This lining lies between a wearer's foot and a thin metal footplate inside the shoe.

- Datum: x to the toes, y towards the other leg, z = 0 at the plate's underside.
- Plate outline as corners (x, y, radius): (-31, 43, 0), (130, 43, 0), (130, 54, 40), (140, 78, 50), (140, 113, 16), (88, 113, 20), (58, 80, 40), (20, 80, 40), (-5, 90, 40), (-50, 90, 20), (-50, 56, 12), (-31, 51, 8).
- The plate is 1.6 mm thick on the inner side and about 3.0 mm at y = 43. From there it curves up with 15.5 mm inside radius to z = 18.5, between x = -31 and 130.
- Above the bend the plate stands upright. From x = -31 to 31 it is a tab, whose own 5 mm pad starts at z = 18.5, reaches to x = 32 and covers the lead's way up. Ahead of that it is a rib, whose top edge sweeps down in a 20 mm radius from z = 47 at x = 32 to 33 at x = 49, then runs straight to 24 at x = 126, where a 5 mm radius rounds off its end.
- A 0.3 mm pressure film, its tail and its lead lie on the metal and must be covered.
- Plate, film and lining together: at most 6 mm under the foot.
- Full body weight, sweat. 2 a year.

The height limit decides the thickness. At the worst place, plate and film already take 3.0 + 0.3 = 3.3 mm, which leaves 2.7 mm. I use 2 mm foam, for 5.3 mm in all. It is thin enough to pass the foot's pressure on to the film.

The piece is cut flat from sheet, then pressed into the plate's curve and glued. It follows the plate's outline exactly: any less would leave a metal edge under the foot, and any more would fold against the shoe.

On the outer side it does not stop at the flat. It runs up the whole bend to z = 18.5, between x = -31 and x = 130. That covers the film's tail and the lead, which would otherwise rub against the sock. The foam has no holes or seams.

Ahead of the tab's pad, from x = 32 to x = 130, it runs on up the rib's face to the top edge. If it ended at z = 18.5 there too, the side of the foot could rub on bare metal: 28 mm of it at x = 32, 14 mm at x = 49, 5.5 mm at x = 126.

The part in CadQuery (millimetres):

```python
"""Insole. Here z = 0 is the ankle axis, 92 above the plate's underside."""

import math
import cadquery as cq

ANKLE_HEIGHT = 92  # ankle axis above the footplate's underside
TUBE = 20
BUSH_WALL = 1
PIVOT_WASHER_T = 1.4
END_PLAY = 0.1
JOURNAL_Y = TUBE / 2 + BUSH_WALL + END_PLAY
LINK_Y = JOURNAL_Y + PIVOT_WASHER_T
LINK_T = 10
LINK_BACK = LINK_Y + LINK_T
PACKING_T = 2.28  # between link and footplate
TAB_Y = LINK_BACK + PACKING_T
TAB_W = 62
TAB_BASE = (-TAB_W / 2, 130)
TAB_WAIST, TAB_WAIST_R, RIB_END_H = -57, 20, 5  # the rib's top edge, from the tab to its front end
TAB_T, SOLE_BEND_R = 3.04, 15.5  # tab, bend and rib keep the sheet's thickness
SOLE_T, SOLE_BLEND_R = 1.6, 450  # the sole is milled thinner, and blends into the bend
SOLE_EDGE = TAB_Y + TAB_T + SOLE_BEND_R
SOLE = [(TAB_BASE[0], SOLE_EDGE, 0), (TAB_BASE[1], SOLE_EDGE, 0), (TAB_BASE[1], 54, 40), (140, 78, 50), (140, 113, 16), (88, 113, 20), (58, 80, 40), (20, 80, 40), (-5, 90, 40),
        (-50, 90, 20), (-50, 56, 12), (TAB_BASE[0], 51, 8)]  # x, y, corner radius; it ends short of the toes, which bend with the shoe
INSOLE_T = 2
PAD_W = 64  # the ankle pad, which covers the tab


def polar(centre, r, angle):
    a = math.radians(angle)
    return (centre[0] + r * math.cos(a), centre[1] + r * math.sin(a))


BEND_TOP = TAB_T + SOLE_BEND_R - ANKLE_HEIGHT
BLEND_ANGLE = math.degrees(math.acos(1 - (TAB_T - SOLE_T) / (SOLE_BLEND_R - SOLE_BEND_R)))
BLEND_START = SOLE_EDGE + (SOLE_BLEND_R - SOLE_BEND_R) * math.sin(math.radians(BLEND_ANGLE))
SOLE_INNER = max(y for _, y, _ in SOLE)
TREAD_PLANE = cq.Plane(origin=(0, 0, -ANKLE_HEIGHT), xDir=(0, -1, 0), normal=(-1, 0, 0))


def rounded(corners):
    """A polygon from x, y and corner radius."""
    points = [(x, y) for x, y, _ in corners]
    sketch = cq.Sketch().polygon(points + points[:1])
    for x, y, r in corners:
        if r:
            sketch = sketch.reset().vertices(cq.selectors.NearestToPointSelector((x, y, 0))).fillet(r)
    return sketch.reset()


def rib_outline():
    """The rib's face ahead of the ankle pad; the sketch reads x and z."""
    front, end, toe = TAB_W / 2, TAB_BASE[1], BEND_TOP + RIB_END_H
    rib = rounded([(0, BEND_TOP, 0), (end, BEND_TOP, 0), (end, toe, RIB_END_H),
                   (front, TAB_WAIST, TAB_WAIST_R), (front, 0, 0), (0, 0, 0)])
    return rib.rect(PAD_W, 2 * ANKLE_HEIGHT, mode="s")


def tread_arcs(inset):
    """Three points each on the blend and the bend, inset from the metal's upper face."""
    blend_centre = (-BLEND_START, SOLE_T + SOLE_BLEND_R)
    bend_centre = (-SOLE_EDGE, TAB_T + SOLE_BEND_R)
    blend = [polar(blend_centre, SOLE_BLEND_R - inset, a - 90) for a in (0, BLEND_ANGLE / 2, BLEND_ANGLE)]
    bend = [polar(bend_centre, SOLE_BEND_R - inset, a - 90) for a in (BLEND_ANGLE, (BLEND_ANGLE + 90) / 2, 90)]
    return blend, bend


# covers the metal, the film, its tail and its lead up to the top of the bend, and the rib up to its top edge
outer_blend, outer_bend = tread_arcs(0)
inner_blend, inner_bend = tread_arcs(INSOLE_T)
tread = (
    cq.Workplane(TREAD_PLANE)
    .moveTo(-SOLE_INNER, SOLE_T)
    .lineTo(*outer_blend[0])
    .threePointArc(outer_blend[1], outer_blend[2])
    .threePointArc(outer_bend[1], outer_bend[2])
    .lineTo(*inner_bend[2])
    .threePointArc(inner_bend[1], inner_bend[0])
    .threePointArc(inner_blend[1], inner_blend[0])
    .lineTo(-SOLE_INNER, SOLE_T + INSOLE_T)
    .close()
    .extrude(2 * TAB_BASE[1], both=True)
)

bend_strip = (
    cq.Workplane("XY", origin=(TAB_BASE[0], TAB_Y, 0))
    .rect(TAB_BASE[1] - TAB_BASE[0], SOLE_EDGE - TAB_Y, centered=False)
    .extrude(-ANKLE_HEIGHT)
)
sole = cq.Workplane("XY").placeSketch(rounded(SOLE)).extrude(-ANKLE_HEIGHT).union(bend_strip)

rib = (
    cq.Workplane("XZ", origin=(0, TAB_Y + TAB_T + INSOLE_T, 0))  # extruded outward, onto the rib's face
    .placeSketch(rib_outline())
    .extrude(INSOLE_T)
)

result = tread.intersect(sole).union(rib)
```
